This cover closes the crank side of a hand-cranked vane pump and carries its shaft. Datum: centre of the barrel's end face, z outward.

- The barrel's end is 110 mm across and stands 1.5 mm above a 141 mm flange. An O-ring lies in the flange between 111.5 and 118 mm diameter.
- Ten M5 screws on a 126 mm circle, the first on the x axis. The flange has a 5.4 mm locating hole, 3 mm deep, at y = 65.
- Shaft axis at x = 10: a 47.94 mm journal, 6.7 mm long, then a 24 mm shaft with a 24 × 35 × 7 lip seal.
- The crank's hub turns from z = 20.5 up.
- When the two vanes stand upright (x = 6 to 14, out to y = ±51), liquid must get past both.
- 0.5 bar inside; up to 280 N sideways on the journal, from pressure and crank together.
- Acids and alkalis to 50 °C.
- 5,000 a year.

The cover must align journal and seal, and seal against the barrel. I mould it in PP for the liquids, then mill the running face and rim and bore both seats in line.

A recess of 110.04 mm centres it on the barrel, and its rim seats hard on the flange. A hollow 5 mm pin fits the locating hole, so the off-centre shaft can't end up on the wrong side.

The plate is 4.5 mm thick. A 57 mm step holds the 48 mm journal seat and a 44 mm cap holds the 35 mm seal pocket, which leaves about 4.5 mm of wall round each. The cap ends at 19 mm, 1.5 mm below the crank's hub. Three 3.2 mm ribs brace the step against the journal's side load.

Two curved grooves, 5 mm wide and 2 mm deep, pass the upright vanes and let the liquid through. The journal presses its seat with only 280 / (48 × 6.7) = 0.87 MPa.

The part in FreeCAD (millimetres):

```python
"""Front cover."""

from math import cos, radians, sin, tan

import FreeCAD as App
import Part
from FreeCAD import Vector

DRAFT = 0.6
SLOPE = tan(radians(DRAFT))
FLANGE_D, FLANGE_T, BARREL_D = 141, 5.4, 110
OFFSET = 10
BOLTS, BOLT_R, BOLT_HOLE = 10, 63, 5.5
COVER_T, COVER_RIM, REGISTER_D = 4.5, 1.5, BARREL_D + 0.04
KEY_R, KEY_D, KEY_H, KEY_CORE = 65, 5, 2.5, 2  # a hollow pin on each cover's rim lets it go on one way only
STEP_D, STEP_H, CAP_D, CAP_H = 57, 11, 44, 19
SEAT_D = 48
SEAT_H = 7
LEAD_IN, LEAD_SLOPE = 0.6, tan(radians(30))  # at the mouths of register, seats and seal pocket
SEAL_D, SEAL_W = 35, 7  # lip seal 24 x 35 x 7 (DIN 3760)
SEAL_Z = SEAT_H + SEAL_W + 0.5
COVER_RIBS, RIB_T = {0: 44, 130: 50, -130: 50}, 3.2  # angle: reach from the shaft
RELIEF_R, RELIEF_W, RELIEF_DEPTH, RELIEF_AT, RELIEF_ARC = 49, 5, 2, 54, 60
SHAFT_D = 24


def turned(*points, x=0):
    """Revolve a profile of (radius, z) points about the vertical axis at x."""
    outline = [Vector(x + r, 0, z) for r, z in points]
    profile = Part.Face(Part.makePolygon(outline + outline[:1]))
    return profile.revolve(Vector(x, 0, 0), Vector(0, 0, 1), 360)


def polar(r, angle):
    return Vector(r * cos(radians(angle)), r * sin(radians(angle)), 0)


def bolt_holes(z):
    height = 2 * FLANGE_T
    return [
        Part.makeCone(BOLT_HOLE / 2, BOLT_HOLE / 2 + height * SLOPE, height, polar(BOLT_R, i * 360 / BOLTS) + Vector(0, 0, z))
        for i in range(BOLTS)
    ]


def seat_bore(d, mouth, floor):
    """On the shaft's axis, with its lead-in."""
    return turned((0, mouth), (d / 2 + LEAD_IN * LEAD_SLOPE, mouth), (d / 2, mouth + LEAD_IN), (d / 2, floor), (0, floor), x=OFFSET)


def relief_grooves():
    inner, outer = RELIEF_R - RELIEF_W / 2, RELIEF_R + RELIEF_W / 2
    grooves = []
    for way in (1, -1):
        middle = way * RELIEF_AT
        start, end = middle - RELIEF_ARC / 2, middle + RELIEF_ARC / 2
        end_tip = polar(RELIEF_R, end) + polar(RELIEF_W / 2, end + 90)
        start_tip = polar(RELIEF_R, start) + polar(RELIEF_W / 2, start - 90)
        arcs = [
            Part.Arc(polar(outer, start), polar(outer, middle), polar(outer, end)),
            Part.Arc(polar(outer, end), end_tip, polar(inner, end)),
            Part.Arc(polar(inner, end), polar(inner, middle), polar(inner, start)),
            Part.Arc(polar(inner, start), start_tip, polar(outer, start)),
        ]
        outline = Part.Wire([arc.toShape() for arc in arcs])
        grooves.append(Part.Face(outline).extrude(Vector(0, 0, RELIEF_DEPTH)))
    return grooves


def fillet_top(shape, radius):
    top = max(shape.Faces, key=lambda f: f.CenterOfMass.z)
    return shape.makeFillet(radius, top.Edges)


def cover_plate(key_y):
    """z = 0 is the face that the rotor runs on. The rim's recess centres the cover on the barrel."""
    rim, recess = FLANGE_D / 2, REGISTER_D / 2
    plate = turned(
        (0, 0), (recess, 0), (recess, LEAD_IN - COVER_RIM), (recess + LEAD_IN * LEAD_SLOPE, -COVER_RIM), (rim, -COVER_RIM),
        (rim - (COVER_RIM + COVER_T) * SLOPE, COVER_T), (0, COVER_T),
    )
    plate = fillet_top(plate, 1.5)
    key = Vector(0, key_y, -COVER_RIM)
    tip = key - Vector(0, 0, KEY_H)
    pin = Part.makeCylinder(KEY_D / 2, KEY_H, tip).cut(Part.makeCylinder(KEY_CORE / 2, KEY_H, tip))
    return (
        plate.cut(Part.makeCylinder(KEY_CORE / 2, KEY_H, key))
        .fuse(pin)
        .cut(bolt_holes(-COVER_RIM))
        .cut(relief_grooves())
    )


def rib(angle, reach):
    root = STEP_D / 2 - 2

    def trapezoid(x, high):
        top = RIB_T / 2 - high / tan(radians(86))
        points = [(-RIB_T / 2, 0), (RIB_T / 2, 0), (top, high), (-top, high), (-RIB_T / 2, 0)]
        return Part.makePolygon([Vector(x, y, z) for y, z in points])

    return (
        Part.makeLoft([trapezoid(root, STEP_H - COVER_T - 0.5), trapezoid(reach, 0.5)], True)
        .rotated(Vector(0, 0, 0), Vector(0, 0, 1), angle)
        .translated(Vector(OFFSET, 0, COVER_T))
    )


cover = cover_plate(KEY_R)
for d, foot, top, root in ((STEP_D, COVER_T, STEP_H, 1), (CAP_D, STEP_H, CAP_H, 0.8)):
    cover = cover.fuse(turned((0, foot), (d / 2, foot), (d / 2 - (top - foot) * tan(radians(2)), top), (0, top), x=OFFSET))
    cover = fillet_top(cover, 2)
    root_edges = [e for e in cover.Edges if isinstance(e.Curve, Part.Circle) and abs(e.Curve.Radius - d / 2) < 0.001]
    cover = cover.makeFillet(root, root_edges)

cover = cover.cut(seat_bore(SEAT_D, 0, SEAT_H)).cut(seat_bore(SEAL_D, SEAT_H, SEAL_Z))
cover = cover.cut(Part.makeCylinder(SHAFT_D / 2 + 0.25, 2 * CAP_H, Vector(OFFSET, 0, 0)))
for angle, reach in COVER_RIBS.items():
    cover = cover.fuse(rib(angle, reach))

result = cover
Part.show(result)
```
